A disc brush must hang on its drive shaft and come off by hand; this part joins the two. Its lower face, where the brush's collar touches, is z = 0.

From above comes the shaft, 10.97 mm across, with its end at z 24 and a 4 mm cross pin at z 31. From below comes the brush's hexagon, 11.9 across flats, up to z 16. Three 4 mm balls lock it, at 30°, 150° and 270° from the pin. Locked, their centres lie at radius 7 and z 11.8, facing the flats.

A sleeve slides outside, on bores of 18.1 mm low down and 24.1 mm at the top. It rests on an 18 mm snap ring of 1.6 mm wire at z 8 and rises 5 mm against a spring, 21.6 mm outside, that needs a seat at z 27.2. Torque peaks at 3 N m. Dirty water runs over everything. Make 8,000 a year.

Constant water and sliding faces call for stainless steel, and 303 turns and broaches well. The body is a stepped round, 37 mm long. Its 18 mm nose guides the sleeve's lower bore. The 24 mm head guides the upper one, seats the spring at z 27.2 and stops the sleeve after its 5 mm.

The hexagon socket is 12.05 mm across flats and 17 mm deep. Above it I turn a groove, 14.4 mm across, because the broach and its chips need somewhere to end. The wall is about 2 mm at the hexagon's corners and 1.2 mm under the snap ring.

Each ball hole is 4.1 mm but ends inside in a 3.8 mm lip, so no ball falls in while the brush is off. An 11 mm bore takes the shaft. The cross pin carries 3 N m / 10.97 mm = 273 N at each side, which is little for a 4 mm pin.

The model, in OpenSCAD:

```openscad
/*
Coupling body.

The model's lower face is z = 0. Heights named _Z are from the surface that the brush cleans, 69 mm below that face.
*/

$fn = 96;
eps = 0.01;

BODY_BORE = 11;
PLATE_Z = 62;  // top of the brush plate
COLLAR_H = 7;
NOSE_Z = PLATE_Z + COLLAR_H;
NOSE_D = 18;
HEAD_D = 24;
HEAD_Z = 96.2;
BODY_TOP_Z = 106;
SOCKET_AF = 12.05;
SOCKET_PILOT_D = 12;
SOCKET_TOP_Z = 86;
CHIP_ROOM_D = 14.4;
CHIP_ROOM_H = 3;
RING_Z = 77;
RING_WIRE = 1.6;  // DIN 7993 A18
BALL_Z = 80.8;
BALL_ANGLES = [30, 150, 270];
BALL_HOLE_D = 4.1;
BALL_LIP_D = 3.8;
BALL_LIP_R = 6.25;  // the lip keeps a ball in when the brush is off
CROSS_PIN_Z = 100;
CROSS_PIN_D = 4;

// Round piece, from the (radius, height) points of its half section.
module turned(points, base = 0) {
    rotate_extrude()
        polygon([for (p = points) [p[0], p[1] - base]]);
}

module hexagon(af) {
    circle(d = af / cos(30), $fn = 6);
}

BALL_CONE = (BALL_HOLE_D - BALL_LIP_D) / 2 / tan(59);  // the drill's point makes the lip

// Outside and bore of the coupling's body.
module body_blank() {
    nose = NOSE_D / 2;
    head = HEAD_D / 2;
    pilot = SOCKET_PILOT_D / 2;
    bore = BODY_BORE / 2;
    step = SOCKET_TOP_Z + CHIP_ROOM_H;
    turned([
        // outside, from nose to head
        [nose - 0.5, NOSE_Z],
        [nose, NOSE_Z + 0.5],
        [nose, HEAD_Z],
        [head - 0.3, HEAD_Z],
        [head, HEAD_Z + 0.3],
        [head, BODY_TOP_Z - 0.5],
        [head - 0.5, BODY_TOP_Z],
        // bore, from head to nose
        [bore + 0.5, BODY_TOP_Z],
        [bore, BODY_TOP_Z - 0.5],
        [bore, step + (pilot - bore) / tan(70)],
        [pilot, step],
        [CHIP_ROOM_D / 2, step],  // the broach runs out here
        [CHIP_ROOM_D / 2, SOCKET_TOP_Z],
        [pilot, SOCKET_TOP_Z],
        [pilot, NOSE_Z + 1.1],
        [pilot + 1.1, NOSE_Z]
    ], NOSE_Z);
}

module ball_hole() {
    turned([
        [0, 4],
        [BALL_LIP_D / 2, 4],
        [BALL_LIP_D / 2, BALL_LIP_R],
        [BALL_HOLE_D / 2, BALL_LIP_R + BALL_CONE],
        [BALL_HOLE_D / 2, NOSE_D],
        [0, NOSE_D]
    ]);
}

difference() {
    body_blank();

    // hexagon socket
    translate([0, 0, -eps])
        linear_extrude(SOCKET_TOP_Z - NOSE_Z + 2 * eps)
            hexagon(SOCKET_AF);

    // ring groove
    translate([0, 0, RING_Z - NOSE_Z])
        rotate_extrude()
            translate([NOSE_D / 2, 0])
                circle(d = RING_WIRE);

    // cross pin
    translate([0, 0, CROSS_PIN_Z - NOSE_Z])
        rotate([0, 90, 0])
            cylinder(d = CROSS_PIN_D, h = 30, center = true);

    for (angle = BALL_ANGLES)
        translate([0, 0, BALL_Z - NOSE_Z])
            rotate([0, 90, angle])
                ball_hole();
}
```
